Design the insulating cover for a storage cell's aluminium lid, so that a dropped tool doesn't land on bare metal between the terminals.

Datum is the lid's centre, with x towards the negative terminal. The body is 173.7 × 71.7 mm. Its wrap, 0.1 mm film, is turned in over the lid's edge by 3.5 mm all round; hold that flap down.

These stay free:
- terminal collars at x = ±61.5 mm, 25.6 mm square with corners cut by 6.5 mm and rounded to 2 mm
- the vent's oval rim at the centre, 32.2 mm across the cell's thickness and 20.2 mm along x
- a 12 mm square code field at x = 15.5 mm

Cover the flush filling seal, 8.8 mm across, at x = −21 mm. Show from above which end is positive. Nothing may rise more than 0.9 mm above the lid. Indoors, −20 to 55 °C, 15 years, 10 million a year.

A flat cover with windows is a die-cutting job, so this is one piece of self-adhesive polycarbonate, 0.3 mm thick. Polycarbonate insulates and is tough enough to take a dropped tool. Lying on the wrap's flap, it ends 0.4 mm above the lid.

The outline is 172.3 × 70.3 mm, 0.7 mm inside the body all round. The edge can't stand out and be peeled off by a neighbour, and it still holds down about 2.9 mm of the flap.

The windows for the collars and the vent follow their outlines with a gap of 0.3 mm. That lets the sheet drop over all three while baring little metal, and leaves the vent free to open. The code field gets a window of its own size. It starts at x = 9.5 mm, while the vent's window reaches 10.4 mm, so the two run into one opening.

A 3 mm hole at x = −80.5 mm, inside the flap's edge, shows bright lid metal and marks the positive end. The filling seal stays covered.

The part in OpenSCAD (millimetres):

```openscad
// Top sheet.

$fn = 96;

WIDTH = 173.7;
DEPTH = 71.7;
POLE_PITCH = 123;
SHEET = 0.3;
SHEET_INSET = 0.7;
SHEET_R = 2;
SHEET_GAP = 0.3;
CODE_X = 15.5;
CODE_W = 12;
CODE_R = 0.5;
POLARITY_X = -80.5;
POLARITY_D = 3;
VENT_L = 31.4;
VENT_W = 19.4;
VENT_RISE = 0.4;
COLLAR_AF = 25.6;
COLLAR_CUT = 6.5;
COLLAR_R = 2;

eps = 0.01;

module rounded_rectangle(width, depth, r) {
    offset(r = r)
        square([width - 2 * r, depth - 2 * r], center = true);
}

// A square with cut and rounded corners, set in all round by inset.
module octagon(across, cut, inset = 0) {
    a = across / 2;
    b = a - cut;
    r = COLLAR_R - inset;
    offset(r = r)
        offset(delta = -r)
            offset(delta = -inset)
                polygon([
                    [a, -b], [a, b], [b, a], [-b, a],
                    [-a, b], [-a, -b], [-b, -a], [b, -a]
                ]);
}

module vent_oval(inset = 0) {
    hull()
        for (side = [-1, 1])
            translate([0, side * (VENT_L - VENT_W) / 2])
                circle(d = VENT_W - 2 * inset);
}

module sheet() {
    difference() {
        linear_extrude(height = SHEET)
            rounded_rectangle(WIDTH - 2 * SHEET_INSET, DEPTH - 2 * SHEET_INSET, SHEET_R);

        translate([0, 0, -eps])
            linear_extrude(height = SHEET + 2 * eps) {
                for (side = [-1, 1])
                    translate([side * POLE_PITCH / 2, 0])
                        octagon(COLLAR_AF, COLLAR_CUT, -SHEET_GAP);
                vent_oval(-VENT_RISE - SHEET_GAP);
                translate([CODE_X, 0])
                    rounded_rectangle(CODE_W, CODE_W, CODE_R);
                translate([POLARITY_X, 0])
                    circle(d = POLARITY_D);
            }
    }
}

sheet();
```
